This is the cylindrical body of an upright compressed air tank, closed by two dished heads of 600 mm outside diameter. Each head has a spigot, sized to suit the bore, that enters 16 mm and is welded from outside; each head also adds about 36 L, and the tank must hold at least 430 L within a body length of 1,800 mm. Threaded sleeves pass radially through the wall, at heights from the lower edge and bearings seen from above with the front at 270 degrees: 60 mm sleeves at 335 and 1,340 mm on both 0 and 180 degrees, a 35 mm sleeve at 1,340 mm and a 26 mm sleeve at 1,140 mm, both at 270 degrees. It works at 11.5 bar, is tested at 17.25 bar and must stay safe after losing 1 mm inside to damp air; 3,000 are needed a year.

Hoop stress sets the wall. In P355 steel I allow 0.3 × 490 = 147 MPa. A 4 mm wall with 1 mm rusted away carries 1.15 × 298.5 / 3 = 114 MPa; a 3 mm wall would reach 172 MPa and fail.

The bore is then 592 mm and holds 275 L per metre. A length of 1,500 mm gives 413 L, or about 486 L with the heads, and leaves 160 mm between the upper port centres and the girth weld.

The plate is laser cut flat with its six holes, rolled and butt welded. The seam goes at the back, a quarter turn from the nearest holes. The holes are 0.3 to 0.4 mm larger than their sleeves. Rolling shortens the inner face by about 2/298, which is 0.4 mm across the largest hole, so each hole is a slot 0.4 mm longer round the girth.

The part in OpenSCAD (millimetres):

```openscad
// Shell.

$fn = 96;

TANK_R = 300;
WALL = 4;  // 86 MPa of hoop stress, 114 MPa with 1 mm rusted away
SHELL_L = 1500;
SHELL_Z = 370;  // its lower edge above the floor
HOLE_STRETCH = 0.4;  // round the girth: rolling closes a hole's inner edge by up to this
AIR_HOLE = 60.4;
VALVE_HOLE = 35.3;
GAUGE_HOLE = 26.3;
LOW_PORT_Z = SHELL_Z + 335;
HIGH_PORT_Z = SHELL_Z + 1340;
GAUGE_Z = SHELL_Z + 1140;
// bearings round the shell
RIGHT = 0;
LEFT = 180;
FRONT = 270;
AIR_PORTS = [for (z = [LOW_PORT_Z, HIGH_PORT_Z], bearing = [LEFT, RIGHT]) [bearing, z]];
VALVE_PORT = [FRONT, HIGH_PORT_Z];
GAUGE_PORT = [FRONT, GAUGE_Z];
SHELL_PORTS = concat(
    [for (port = AIR_PORTS) [AIR_HOLE, port]],
    [[VALVE_HOLE, VALVE_PORT], [GAUGE_HOLE, GAUGE_PORT]]
);
eps = 0.1;

// A place on the shell, with its z pointing outward.
module on_shell(bearing, z) {
    rotate([0, 0, bearing])
        translate([TANK_R, 0, z])
            rotate([0, 90, 0])
                children();
}

// A round hole, stretched along y
module slot(hole) {
    hull()
        for (y = [-HOLE_STRETCH / 2, HOLE_STRETCH / 2])
            translate([0, y])
                circle(d = hole);
}

// The lengthwise butt weld lies at the back, its root dressed flush where the spigots enter
module shell() {
    difference() {
        cylinder(r = TANK_R, h = SHELL_L, $fn = 360);
        translate([0, 0, -eps])
            cylinder(r = TANK_R - WALL, h = SHELL_L + 2 * eps, $fn = 360);
        for (p = SHELL_PORTS)
            on_shell(p[1][0], p[1][1] - SHELL_Z)
                linear_extrude(height = 4 * WALL, center = true)
                    slot(p[0]);
    }
}

shell();
```
